Design the seal that closes a cable gland on any round cable from 4.5 to 12 mm, matched to the cable by hand without tools. It lies in a 19.2 mm bore between two flat washers with 13 mm holes, 0.61 mm thick; behind them are free bores of 15 and 16 mm. Measured from the inner washer's face, the outer one can start up to 7 mm away, stands at 5.3 mm when finger-tight and can go down to 2.8 mm, pushed with up to 1,140 N. The bore is plain for the first 2.7 mm and threaded beyond. The seal must stop water jets along both cable and bore, and resist a light pull on the cable. Service is outdoors, from -25 to +100 °C. The yearly need is 200,000.

A plain ring with a 12.5 mm bore would have to be squeezed from 6 to about 3.5 mm before it touched a 4.5 mm cable, which leaves only 0.7 mm of travel to seal in. The ring is therefore four concentric sleeves that tear apart. They give bores of 5, 7.5, 10 and 12.5 mm, with 2.5 mm of play at most. EPDM withstands weather and the temperature range.

The outer band is 18.9 mm across, which slips into the bore, and 6 mm high, so finger-tight already nips it by 0.7 mm. The inner sleeves are 7 mm high. They reach into the washers' holes and brace each other, so they do not fold out when a thin cable is pulled.

The ring is compression moulded. Grooves from both faces taper from 0.45 mm at the mouth to 0.2 mm, so the tool draws out, and leave webs 0.8 mm thick for tearing. The tool parts at the end faces, which keeps flash off the sealing surfaces.

CAD program (CadQuery, mm):

```python
"""Sealing ring, with z = 0 at mid-height; the band's face at z = -3 lies on the inner washer."""

import cadquery as cq

RING_D, RING_H = 18.9, 6
SLEEVE_H = 7  # long sleeves brace each other and don't fold out when a thin cable is pulled
RING_BORE, CUT_OUT_BORES = 5, (7.5, 10, 12.5)
GROOVE_MOUTH, GROOVE_FLOOR, WEB = 0.45, 0.2, 0.8

ring = cq.Workplane("XY").circle(RING_D / 2).extrude(RING_H / 2, both=True)
# The sleeves reach into the washers' bores
sleeves = (
    cq.Workplane("XY")
    .circle((CUT_OUT_BORES[-1] - GROOVE_FLOOR) / 2)
    .extrude(SLEEVE_H / 2, both=True)
)
ring = ring.union(sleeves).faces(">Z").workplane().hole(RING_BORE)

# Grooves from both faces leave webs, at which the fitter tears out sleeves
for bore in CUT_OUT_BORES:
    r = (bore - GROOVE_FLOOR) / 2
    groove = (
        cq.Workplane("XZ")
        .polyline([
            (r - GROOVE_FLOOR / 2, WEB / 2),
            (r + GROOVE_FLOOR / 2, WEB / 2),
            (r + GROOVE_MOUTH / 2, SLEEVE_H / 2),
            (r - GROOVE_MOUTH / 2, SLEEVE_H / 2),
        ])
        .close()
        .revolve(360, (0, 0, 0), (0, 1, 0))
    )
    ring = ring.cut(groove).cut(groove.mirror("XY"))

result = ring
```
